- Joins four coils of one motor phase to each other and to that phase's supply lead. Three identical ones are stacked, turned 30° from each other.
- Datum: motor axis.
- Coil pins: 1 mm, at 36.1 mm radius, at 5°, 95°, 185° and 275°; to be soldered.
- Supply lead: 1.5 mm² stranded, at 35 mm radius and 45°; to be soldered.
- The other pins, those of other phases and the star ends of these four coils, stand on the same 36.1 mm circle, 5° to each side of every 30°; none may touch this part. Other leads, sleeved to 3 mm, may pass at 35 mm radius, at -15°, 15°, 105°, 135° and 165°.
- Insulation between one and the next covers radii of 25.5 to 33 mm.
- Current: 12 A continuous, 38 A for short peaks (crest values).
- Set in resin afterwards.
- 15,000 a year.

Soldering and low loss ask for copper, tinned. As a flat part it is pierced and blanked from strip in one tool.

The ring runs from 54 to 63 mm across, which keeps both edges 1.5 mm inside the insulation. At 0.8 mm thick its section is 4.5 x 0.8 = 3.6 mm². Even if all 8.5 A rms went round one side, that would be 2.4 A/mm², so it adds little heat.

Only the tabs leave the insulated band. Four of them, 3.2 mm wide, reach out to the coil pins. Their holes are 1.15 mm, which leaves a thin gap for solder to rise in. The lead gets a wider ear of 3.8 mm with a 1.8 mm hole for its strands. Between the tabs the rim stays 4 mm clear of all the other pins.

The part in CadQuery (millimetres):

```python
"""Phase ring. Joins the starts of every third coil, and takes a phase lead in its ear."""

import cadquery as cq

TEETH = 12
TOOTH_ANGLE = 360 / TEETH
TERMINAL_R = 36.1
TERMINAL_ANGLE = 5
TERMINAL_HOLE = 1.15
BUS_ID, BUS_OD, BUS_T, TAB_W = 54, 63, 0.8, 3.2
EAR_W, EAR_HOLE = 3.8, 1.8
LEAD_R = 35
PHASE_LEAD_ANGLES = (15, 45, 75)

TOOTH_ANGLES = [TOOTH_ANGLE * k for k in range(TEETH)]
tabs = [*[(TERMINAL_R, angle + TERMINAL_ANGLE, TAB_W, TERMINAL_HOLE) for angle in TOOTH_ANGLES[::3]], (LEAD_R, PHASE_LEAD_ANGLES[1], EAR_W, EAR_HOLE)]

root = BUS_OD / 2 - 1
ring = cq.Workplane("XY").circle(BUS_OD / 2).circle(BUS_ID / 2).extrude(BUS_T)
for radius, angle, width, hole in tabs:
    spoke = cq.Workplane("XY").transformed(rotate=(0, 0, angle))
    tab = spoke.center((radius + root) / 2, 0).slot2D(radius - root + width, width).extrude(BUS_T)
    pin = spoke.center(radius, 0).circle(hole / 2).extrude(BUS_T)
    ring = ring.union(tab).cut(pin)

result = ring
```
